A lifting frame rides up four fixed pillars on sleeves, and something on top of each pillar must end the travel if the limit switch fails. The pillar is 16 mm across, and an M8 cap screw with a 13 mm head runs down through it into the frame below. The sleeve has a 21 mm bore at the top that steps down to 18 mm, and this inner step is what should be caught. If the motor drives on at its peak, each pillar's share is about 4.8 kN upward. We build 96 of these a year.

The stop has to pass down a 21 mm bore and still catch an 18 mm step, so its diameter is nearly given: 20 mm, with 0.5 mm free all round and a 1 mm overlap on the step. Less a 0.3 mm chamfer, the contact ring is about 41 mm², and 4,800 / 41 = 117 MPa is acceptable in free-cutting steel.

It is a plain disc, turned and drilled from bar and parted off, with an 8.4 mm hole for the screw that already holds the pillar. The sleeve pushes up outside the 13 mm screw head, so the disc bends like a dish. At 5 mm thick that comes to about 140 MPa at the edge of the hole, where it is highest, and free-cutting steel bears that too.

Both faces are alike, so it can't be fitted upside down.

CAD program (build123d, mm):

```python
"""Stop disc."""

import math
from build123d import *

STOP_DISC_D = 20
STOP_DISC_T = 5


def outline(points, plane=Plane.XY):
    """A polygon; a corner's third value is its radius."""
    with BuildSketch(plane) as sketch:
        Polygon(*[p[:2] for p in points], align=None)
        for x, y, radius in [p for p in points if len(p) == 3]:
            fillet(sketch.vertices().sort_by_distance((x, y, 0))[0], radius)
    return sketch.sketch


def chamfered(points):
    """A turned section's corners (radius, z); a corner's third value is its chamfer."""
    out = []
    for before, p, after in zip(points[-1:] + points[:-1], points, points[1:] + points[:1]):
        for q in (before, after) if len(p) == 3 else (None,):
            out.append(p if q is None else tuple(p[i] + (q[i] - p[i]) * p[2] / math.dist(p[:2], q[:2]) for i in (0, 1)))
    return out


def section(points):
    return outline(chamfered(points), Plane.XZ)


def ring(bore, d, length, edge=0.5, z=0):
    return [(bore / 2, z), (d / 2, z, edge), (d / 2, z + length, edge), (bore / 2, z + length)]


STOP_DISC = ring(8.4, STOP_DISC_D, STOP_DISC_T, 0.3)

with BuildPart() as disc:
    revolve(section(STOP_DISC), Axis.Z)

result = disc.part
```
